Without solder, a lead's ring terminal has to be pressed on a contact plate at each end of a toy's tray, and the same piece should keep coins from sliding off sideways. Measured outward from the tray's middle, the coin field ends at 22 mm, the arm's face is at 40 mm, and the bar between them is 15 mm wide, with a 1.7 mm pilot hole at 29 mm. The ring, 5 mm across and 0.4 mm thick, lies round that hole; its crimped barrel, 2.4 mm across, reaches from 33 to 37 mm, and the lead goes on outward and is tugged at every bite. Coins are 17.9 mm across or more. Indoors; 40,000 a year.

A tugged lead would turn its ring and loosen the screw, so the clamp must hold the barrel as well as press the ring. An open slot 2.9 mm wide starts 32.5 mm out and runs to the outer end. The barrel lies in it with 0.25 mm at each side and can't swing.

The piece is a 17.4 × 15 mm rectangle of 3 mm plywood, laser cut. It covers the bar's full width, starts 0.5 mm outside the coin field and ends 0.1 mm from the arm. Wood insulates, and at 3 mm it is thicker than the part of the barrel that stands above the ring.

A 2.4 mm hole at 29 mm lets a 2.3 mm screw press clamp, ring and plate on the tray together. The inner edge stands 0.4 mm above the plate, on the ring, which is low enough to stop a coin's edge.

The part in CadQuery (millimetres):

```python
"""Tray clamp. Presses a lead's ring terminal on the contact plate's tail, and fences the coin in at the side."""

import cadquery as cq

PLY = 3
PLAY = 0.1
CLEAR = 2.4
GAP = 0.5                       # between pieces that pass each other
INNER_X = 33
OUTPUT_L = 9
BRACKET_WEB = 2
MOTOR_X = INNER_X - BRACKET_WEB
HUB_X = MOTOR_X + OUTPUT_L - PLY
ARM_X = HUB_X + PLY             # the arm's face, 40 from the tray's middle
BAR_W = 15
TRAY_HALF = 22
CLAMP_SCREW = (29, 0)
BARREL_D = 2.4
BARREL = (4, 8)


bar = cq.Workplane("XY", origin=(TRAY_HALF + GAP, 0, 0)).box(
    ARM_X - TRAY_HALF - GAP - PLAY, BAR_W, PLY, centered=(False, True, False)
)

# the slot that keys the terminal's barrel is cut through, where a groove would be hidden
slot = cq.Workplane("XY", origin=(CLAMP_SCREW[0] + BARREL[0] - GAP, 0, 0)).box(
    BAR_W, BARREL_D + GAP, PLY, centered=(False, True, False)
)

screw_hole = cq.Workplane("XY").pushPoints([CLAMP_SCREW]).circle(CLEAR / 2).extrude(PLY)

result = bar.cut(slot).cut(screw_hole)
```
